Children tighten wooden bolts and nuts on a toy workbench with this open-ended wrench. The hexagons are 25 mm across flats and 15 mm high, with corners rounded to 1 mm, and they vary a little with paint and damp.

Between jobs the wrench stands upright on the worktop, jaws up, in a shelf slot 30 mm long and 7 mm wide; the shelf's upper face is 77 mm above the worktop. Above the shelf there is 34 mm of room to either side of the slot's middle.

Design for 30 N at the end of the handle, and for being dropped and stepped on. One per bench makes 10,000 a year. It has to be a single piece without sharp points.

The jaws settle the material. In solid wood the grain would run across one part or another of the fork and a jaw would snap off, so the wrench is routed from 6 mm birch plywood, which also slides into the 7 mm slot.

The mouth is 26 mm wide, 1 mm over the hexagon, to allow for paint and swelling. Its floor is a shallow V that fits the hexagon's corner.

The wrench is about 149 mm long. The handle is about 24 mm wide near its round foot, so it passes the slot, and the 59 mm wide head starts above the shelf. From the bolt's axis to the foot is about 139 mm, so 30 N gives 4.2 N m. The hexagon turns about 5° in the mouth before its rounded corners bear, 11.4 mm apart along the jaws. They then spread the jaws with 4,200 ÷ 11.4 = about 370 N, 13 mm from the root, where each jaw is 16 mm wide: 370 × 13 ÷ (6 × 16²/6) = 19 MPa, about half of what birch plywood bears in its plane. All edges are rounded to 1 mm.

The part in CadQuery (millimetres):

```python
"""Wrench, lying flat; y is the height above the worktop when it stands in its slot."""

import math
import cadquery as cq

EASE = 1
ROUND = 2
HEX = 25
WRENCH_T = 6
WRENCH_GAP = HEX + 1
WRENCH_HALF = ((12.5, 0, 11.5), (8.6, 91, 18), (30.5, 116, 20), (28, 139, 22), (WRENCH_GAP / 2, 150, 1.5), (WRENCH_GAP / 2, 132, 2))
WRENCH_THROAT = WRENCH_HALF[-1][1] - WRENCH_GAP / 2 * math.tan(math.radians(30))


def outline(plane, *corners):
    """A closed wire on plane through corners (x, y, radius)."""
    points = [cq.Vector(x, y, 0) for x, y, _ in corners]
    for i, (x, y, radius) in enumerate(corners):
        corner = points[i]
        back = (points[i - 1] - corner).normalized()
        ahead = (points[(i + 1) % len(points)] - corner).normalized()
        half = back.getAngle(ahead) / 2
        reach = radius / math.tan(half)
        start = corner + back * reach
        middle = corner + (back + ahead).normalized() * (radius / math.sin(half) - radius)
        end = corner + ahead * reach
        plane = plane.lineTo(start.x, start.y) if i else plane.moveTo(start.x, start.y)
        plane = plane.threePointArc((middle.x, middle.y), (end.x, end.y))
    return plane.close()


wrench = outline(
    cq.Workplane("XY").workplane(offset=-WRENCH_T / 2),
    *WRENCH_HALF,
    (0, WRENCH_THROAT, ROUND),
    *[(-x, y, r) for x, y, r in WRENCH_HALF[::-1]],
).extrude(WRENCH_T)

# Rounds the edges of both flat sides.
wrench = wrench.faces("<Z or >Z").edges().fillet(EASE)

result = wrench
```
